- At the open end of each conveyor lane, a spring-raised steel pin stops reticle pods from rolling out. This part is what the pod meets in place of the steel.
- Datum: the pod's underside, with the pin raised. The pin is upright and drops 10 mm to let a pod pass over it.
- The pin is 12 mm thick up to 5 mm below the datum. From there to 6 mm above it, it is knurled, 10.08 mm across.
- The pod's side is upright for its lowest 18 mm.
- Room: a steel wall stands 15 mm from the pin's axis. With the pin raised, nothing may reach lower than 9 mm below the datum, or it would hit the solenoid when the pin drops.
- Load: the conveyor pushes the pod with up to 0.4 N·m / 0.015 m = 27 N.
- Whatever touches a pod must be static-dissipative. Clean room.
- 60 a year.

The collar has to cover the steel wherever a pod can touch it, and still drop out of the way. It is a plain ring turned from static-dissipative PP; 60 a year justify nothing more elaborate.

It sits on the pin's step, 5 mm below the pod's underside, and is 12 mm long. Raised, it therefore stands 7 mm up the pod's upright side. Lowered by 10 mm, its top is 3 mm below a passing pod. The pin ends 1 mm below the collar's top, so the steel in the open bore stays out of a pod's reach from above too.

The 10 mm bore is pressed over the 10.08 mm knurl. That stretches the plastic by 0.8% at the bore, which PP takes, and no screw or glue is needed near the pod.

The outside is 18 mm across. This leaves a 4 mm wall round the pin and 6 mm to the steel wall. The outer edges have 0.5 mm chamfers, so no sharp corner scrapes the pod.

The model, in OpenSCAD:

```openscad
// Gate collar. It keeps the steel pin off the pod.
// z = 0 is its lower end, on the pin's step: 5 mm below the pod's underside with the pin raised.

$fn = 96;

COLLAR_D = 18;
COLLAR_BORE = 10;
COLLAR_H = 12;
CHAMFER = 0.5;

eps = 0.01;

// A round boss along the z axis, chamfered at both ends.
module chamfered_rod(d, h, c) {
    rotate_extrude()
        polygon([
            [0, 0],
            [d / 2 - c, 0],
            [d / 2, c],
            [d / 2, h - c],
            [d / 2 - c, h],
            [0, h]
        ]);
}

difference() {
    chamfered_rod(COLLAR_D, COLLAR_H, CHAMFER);
    translate([0, 0, -eps])
        cylinder(d = COLLAR_BORE, h = COLLAR_H + 2 * eps);
}
```
